A pneumatic vane drive turns the clamp that holds a wafer pod on a load port, and this part hangs the drive under a sliding plate, in line with the clamp. On the clamp's axis, down from the plate's underside: the plate is 10 mm thick with a 28 mm bore; a 22 mm cup on the drive's shaft turns 150° and reaches down to 22.6 mm, with an M4 set screw at 16.6 mm that a key must reach from the right; the drive's 50 mm face lies at 28 mm, with a 15.96 mm boss 4.5 mm high and three M4 threads, 8 mm deep, on a 40 mm circle. The drive weighs 0.22 kg and reacts with 1.8 N m, the cup has only 0.1 mm of play on each side of the piece it turns, other parts begin 30 mm from the axis, and 400 mounts are made a year.

With 0.1 mm of play at the cup, the drive must be concentric with the plate's bore. I turn the mount from 6061 aluminium and cut spigot, bore and boss seat in one chucking, so they share an axis. The spigot is 27.96 mm across and 3 mm long. The body is as wide as the drive, 50 mm, and 28 mm long. Its 24 mm bore leaves 1 mm round the turning cup and ends on a 4 mm floor, whose 16 mm hole centres the boss; the boss stands 0.5 mm through it and stays 0.9 mm below the cup. Three 4.5 mm holes run the whole length, so the same long M4 screws clamp plate, mount and drive together. The torque puts 1.8 N m / (3 x 20 mm) = 30 N on each, little enough for friction to hold. A 5.5 mm hole in the side, 16.6 mm down, lets the key and the M4 set screw itself through. The part is anodised.

The model, in CadQuery:

```python
"""Clamp mount."""

import math
import cadquery as cq


def ring(diameter, angles):
    return [(diameter / 2 * math.cos(math.radians(a)), diameter / 2 * math.sin(math.radians(a))) for a in angles]


CLEAR = {2: 2.4, 3: 3.4, 4: 4.5, 5: 5.5, 6: 6.6, 8: 9}
WASHER = {3: (3.2, 7, 0.5), 4: (4.3, 9, 0.8), 5: (5.3, 10, 1), 6: (6.4, 12, 1.6), 8: (8.4, 16, 1.6)}  # ISO 7089
SHEET = 1.2  # covers
SLIP, LEAD_IN = 0.02, 0.5  # play of a locating fit; chamfer at the mouth of a seat
DECK_Z = SHEET - 21
DOCK_T = 16
HOOD_PILLAR = 65
BASE_Z = DECK_Z - SHEET - HOOD_PILLAR
MINI_15 = dict(w=15, h=10, waist=12.6, pitch=40, hole=3.5, head=6, sink=4.5, top=16, gap=4, wide=32, long=42.1, block=26.7, along=20, across=25, m=3, deep=4)
SADDLE_UNDER = BASE_Z + MINI_15["top"]
SPIGOT_L = 3
CLAMP_PULL = 3
LATCH_TAIL_D = 8
LATCH_HEAD = (26, 11, 4)
CLAMP_PILOT = LATCH_HEAD[0] + 2  # passes the head, so that the clamp is built on the bench
CAM_H = 9
CAM_BEARING = (5, 6.9, 11, 5)
YOKE_Z = -DOCK_T - CAM_H + CLAMP_PULL - CAM_BEARING[2] / 2
YOKE_T = 9
COLLAR_L = 7
PULL_SPRING = dict(wire=2, outer=14.6, active_coils=5, free_length=30, fitted_length=20)
CLAMP_SPRING = dict(wire=0.7, outer=11.8, active_coils=5, free_length=28, fitted_length=20)
LATCH_STEP_Z = YOKE_Z - YOKE_T / 2  # the spring holds a washer against this shoulder, until the yoke pushes it off
COLLAR_Z = LATCH_STEP_Z - WASHER[LATCH_TAIL_D][2] - PULL_SPRING["fitted_length"] - COLLAR_L / 2
LATCH_TAIL_Z = COLLAR_Z - COLLAR_L / 2
CUP_HUB = 12
CUP_SEAT_Z = LATCH_TAIL_Z - CLAMP_SPRING["fitted_length"]
CUP_SCREW_Z = CUP_SEAT_Z - CUP_HUB / 2
VANE_D = 50
VANE_BOSS = 16
VANE_SCREWS = ring(40, (90, 210, 330))
MOUNT_L, MOUNT_BORE, MOUNT_FLOOR = 28, 24, 4

mount = (
    cq.Workplane("XY")
    .circle(VANE_D / 2)
    .extrude(-MOUNT_L)
    .faces(">Z")
    .workplane()
    .circle(CLAMP_PILOT / 2 - SLIP)
    .extrude(SPIGOT_L)
    .faces(">Z")
    .edges()
    .chamfer(LEAD_IN)
    .faces(">Z")
    .workplane()
    .hole(MOUNT_BORE, SPIGOT_L + MOUNT_L - MOUNT_FLOOR)
)

boss_hole = cq.Workplane("XY", origin=(0, 0, -MOUNT_L)).circle(VANE_BOSS / 2).extrude(MOUNT_FLOOR)
vane_holes = cq.Workplane("XY").pushPoints(VANE_SCREWS).circle(CLEAR[4] / 2).extrude(-MOUNT_L)
# to the cup's set screw
screw_hole = (
    cq.Workplane("YZ", origin=(0, 0, CUP_SCREW_Z - SADDLE_UNDER))
    .circle(CLEAR[5] / 2)
    .extrude(VANE_D / 2)
)

result = mount.cut(boss_hole).cut(vane_holes).cut(screw_hole)
```
